We need the blade for the clockwise rotors (seen from above) of a 222 g quadcopter. Two blades make a rotor. Datum in mm: the blade's pivot axis, at mid height of the gap in the hub.

- The pivot is a 3.0 post, 7.2 from the shaft, between plates 2.6 apart. The blade must swing on it freely and fold back when it strikes something.
- Neighbouring shafts are 123 apart, and the discs may not touch.
- The motor's top is 6 below the datum. The craft's body comes within about 5 below near the tips.
- In the hover each blade lifts 0.27 N at 8,500 rpm; the rotor may take 6.3 mN m. Top speed is 15,000 rpm, with three times the lift.
- It must survive knocks outdoors.
- Each craft takes four of this hand, so 240,000 a year.

Knocks decide the material: PA6 bends where a stiffer plastic would snap, and it moulds well this thin.

The blade reaches 51.5 mm from its pivot, for a rotor 117.4 mm across. That leaves 5.6 mm between neighbouring discs and uses nearly all the room, since a larger disc hovers on less power.

The root is a disc 7.2 mm across and 2.4 mm thick, with 0.2 mm of play between the plates and a 3.2 mm hole on the 3 mm post. At 15,000 rpm the blade, about 0.8 g with its centre 29 mm from the shaft, pulls with 57 N. The neck beside the root has about 10 mm², so it sees 6 MPa.

The chord widens to 15.6 mm in plan and narrows to a rounded tip. Pitch peaks at 21 degrees near the root and falls to about 10 at the tip, where the air meets the blade faster. Thickness falls outward too, which keeps the pull down.

CAD program (build123d, mm):

```python
"""Blade CW."""

import math
from build123d import *

PIVOT_D = 3
ROOT_D = 7.2
ROOT_T = 2.4
BLADE_PLAN = [(2.5, 2.4), (5.2, 2.6), (7, 8.0), (24, 7.8), (33, 7.7), (42, 6.2), (47.5, 4.6), (50, 3.9), (51.5, 2.2), (51.5, 0)]   # control points: from the pivot, half chord
BLADE_STEP, BLADE_ROWS = 6.5, [(0, 2.1), (15, 1.9), (21, 1.55), (19, 1.3), (16.5, 1.2), (14.5, 1.1), (13, 1.0), (11.5, 0.9), (10, 0.8)]   # pitch, thickness


def tan(degrees):
    return math.tan(math.radians(degrees))


def blade_camber(row, hand, thick=0.0, span=9.0):
    """Control points across the blade at one row, from the trailing to the leading edge."""
    pitch, depth = BLADE_ROWS[row]
    bow = 0.055 * pitch
    return [Vector(1 + row * BLADE_STEP, hand * t * span, t * span * tan(pitch) + bow * ((abs(t) < 1) - 0.6) + thick * depth * k)
            for t, k in ((-1, 0.35), (-1 / 3, 0.9), (1 / 3, 1.45), (1, 0.4))]


hand = -1

sections = []
for row in range(len(BLADE_ROWS)):
    top, bottom = blade_camber(row, hand, 0.5), blade_camber(row, hand, -0.5)
    sections.append(Wire([Edge.make_bezier(*top), Edge.make_line(top[-1], bottom[-1]), Edge.make_bezier(*bottom[::-1]), Edge.make_line(bottom[0], top[0])]))
with BuildPart() as part:
    with BuildSketch(Plane.XY.offset(-8)):
        with BuildLine():
            for way in (1, -1):
                for k in (0, 3, 6):
                    Bezier(*((s, way * t) for s, t in BLADE_PLAN[k:k + 4]))
            Line(BLADE_PLAN[0], (BLADE_PLAN[0][0], -BLADE_PLAN[0][1]))
        make_face()
    extrude(amount=16, dir=(0, 0, 1))
    add(Solid.make_loft(sections), mode=Mode.INTERSECT)
    Cylinder(ROOT_D / 2, ROOT_T)
    Hole(PIVOT_D / 2 + 0.1, depth=ROOT_T)

result = part.part
```
